A crane's claw is worked by a solenoid in a steel tube, which hangs on a cord. We need the piece that closes the tube's top, holds the cord and forms the fixed magnetic pole. The datum is the tube's upper rim. The tube is 36 mm outside and 33 mm inside, with three 3.4 mm holes for M3 x 6 screws 5 mm below the rim, 120° apart. The coil starts 10.5 mm below the rim and has a 16.2 mm bore. In it slides a 16 mm plunger with a 24 mm stroke; its nose tapers at 15° to the axis, to 7.8 mm across. With the claw shut, the shim on the nose, 7.5 mm across and 0.5 mm thick, rests 21 mm below the rim. The pull matters most at half stroke. The 1.5 mm cord is knotted and pulls up to 42 N; above, a 10 mm guide lands on the piece. 200 a year.

Since the magnetic flux has to pass from the tube into the plunger, the piece must be one solid steel body. Free-cutting 11SMnPb30 turns well; it is chrome plated with the threads kept bare.

A 36 mm flange rests on the tube's rim. Below it a 32.9 mm spigot, 10 mm long, centres in the bore and takes three M3 threads about 7 mm deep. A 16 mm pole continues 24 mm into the coil.

Its end is a cone of 15°, 13 mm deep, that matches the plunger's nose and leaves about 0.2 mm of play on the radius when shut. The nose enters it at about half stroke, so the pull has already risen where it is needed most.

The cord passes through a 2.5 mm hole along the axis. Its knot lies in a 5 mm pocket, 10 mm deep, above the cone's seat, clear of the shim. The flat top, 18 mm across, meets the guide. The hole's upper edge is rounded to a radius of 0.5 mm and smoothed before the piece is plated, since a square edge would chafe the cord when the claw swings or tips. The rounding is 3.5 mm across at the top, so the 10 mm guide still lands on the flat.

The part in CadQuery (millimetres):

```python
"""Claw cap. Closes the coil tube and is its pole; the cord's knot lies in the pole.
z points up from the flat top, which lies 12 mm above the tube's rim."""

import math
import cadquery as cq

CLAW_D = 36
CLAW_BORE = 33
CAP_H = 12
SPIGOT_H = 10
POLE_H = 24
CAP_KNOT = (2.5, 10)
CAP_TAP = 7
CONE_L = 13
CONE_ANGLE = 15
CONE_R = 4
PLUNGER_D = 16
CORD_EDGE = 0.5  # rounds the hole's upper edge, where the cord bends; smooth it before plating

THIRDS = (0, 120, 240)
CAP_SCREW_Z = -CAP_H - SPIGOT_H / 2
POLE_Z = -CAP_H - SPIGOT_H - POLE_H
SEAT_Z, CONE_SLOPE = POLE_Z + CONE_L, math.tan(math.radians(CONE_ANGLE))
POLE_CONE = [(CONE_R + CONE_L * CONE_SLOPE, POLE_Z), (CONE_R, SEAT_Z)]
CAP_PROFILE = [(1.25, 0), (9, 0), (9, -4), (CLAW_D / 2 - 1, -4), (CLAW_D / 2, -5), (CLAW_D / 2, -CAP_H), (CLAW_BORE / 2 - 0.05, -CAP_H), (CLAW_BORE / 2 - 0.05, 0.5 - CAP_H - SPIGOT_H),
               (CLAW_BORE / 2 - 0.55, -CAP_H - SPIGOT_H), (PLUNGER_D / 2, -CAP_H - SPIGOT_H), (PLUNGER_D / 2, POLE_Z), *POLE_CONE, (CAP_KNOT[0], SEAT_Z), (CAP_KNOT[0], SEAT_Z + CAP_KNOT[1]), (1.25, SEAT_Z + CAP_KNOT[1] + 0.75)]

cap = (
    cq.Workplane("XZ")
    .polyline(CAP_PROFILE)
    .close()
    .revolve(360, (0, 0, 0), (0, 1, 0))
    .faces(">Z")
    .edges(cq.selectors.RadiusNthSelector(0))
    .fillet(CORD_EDGE)
)

screw = (
    cq.Workplane("YZ")
    .workplane(offset=CLAW_D / 2)
    .center(0, CAP_SCREW_Z)
    .circle(3 / 2)
    .extrude((CLAW_BORE - CLAW_D) / 2 - CAP_TAP)  # M3
)
for angle in THIRDS:
    cap = cap.cut(screw.rotate((0, 0, 0), (0, 0, 1), angle))

result = cap
```
